The oil reservoir of a bottle jack is the ring between its 70 mm cylinder and an outer shell, which is the part to design, at 3,000 a year. Measured from the jack's sole, the shell stands in a 98.8 mm recess with its floor at 32 mm, on a gasket of 90 x 98 mm, and is held down by the top cap, whose 80 mm flange lies at 195.6 over a gasket of 70 x 79 mm and whose 70 mm skirt reaches inside; both gaskets are 2 mm thick and must be squeezed to 1.6. It must hold more than the 0.37 litre that a full stroke draws, stay tight when the air inside thins during the stroke, take an 8 mm filler plug at the rear that also marks the oil level, and carry the 9.5 kg jack by two 5 mm studs on its sides at 170 mm, in damp garages.

A seam would be one more place to leak, so wall and shoulder are deep-drawn in one piece from 2 mm DC01, a soft drawing steel, and painted against damp.

The 98 mm body fits the recess with 0.4 mm a side and leaves 94 mm inside. The filler hole is centred at 165 mm. Up to its lower edge the ring holds π/4 × (94² − 70²) × (161 − 32) = 0.40 litre, more than the stroke takes.

At the top a 29 mm radius draws the wall in to a neck. Its end is faced flat, 71.3 mm inside and 77.8 outside, so it passes the cap's 70 mm skirt and lies wholly on the gasket. The foot is faced too. The shell runs from 33.6 to 194 mm, which leaves the 1.6 mm for each gasket.

The side wall is straight up to 172 mm, so the filler plug seals on a plain cylinder and the studs stand square to the wall.

The model, in OpenSCAD:

```openscad
// Shell.

$fn = 192;

TANK_FLOOR_Z = 32;
RUBBER_GAP = 1.6;
SHELL_D = 98;
SHELL_T = 2;
SHELL_TOP = 194;
DOME_Z = 172;
DOME_R = 29;
SHELL_Z = TANK_FLOOR_Z + RUBBER_GAP;
FILLER_D = 8;
FILLER_Z = 165;

outer = SHELL_D / 2;
inner = SHELL_D / 2 - SHELL_T;
dome_steps = 32;

// The place at radius r and height z in the jack whose z axis points outward and whose y axis points up.
module radial(angle, r, z) {
    rotate([0, 0, angle]) translate([r, 0, z]) rotate([90, 0, 90]) children();
}

// The dome's arc of radius dome_r, from the wall up to the neck's face.
function dome_arc(dome_r) =
    let (end = asin((SHELL_TOP - DOME_Z) / dome_r))
    [for (i = [0 : dome_steps])
        let (a = end * i / dome_steps)
        [outer - DOME_R + dome_r * cos(a), DOME_Z + dome_r * sin(a)]];

module profile() {
    outside = dome_arc(DOME_R);
    inside = dome_arc(DOME_R - SHELL_T);
    polygon(concat(
        [[inner, SHELL_Z], [outer, SHELL_Z]],
        outside,
        [for (i = [dome_steps : -1 : 0]) inside[i]]
    ));
}

module shell() {
    difference() {
        rotate_extrude() profile();
        radial(90, 0, FILLER_Z) cylinder(d = FILLER_D, h = SHELL_D);
    }
}

shell();
```
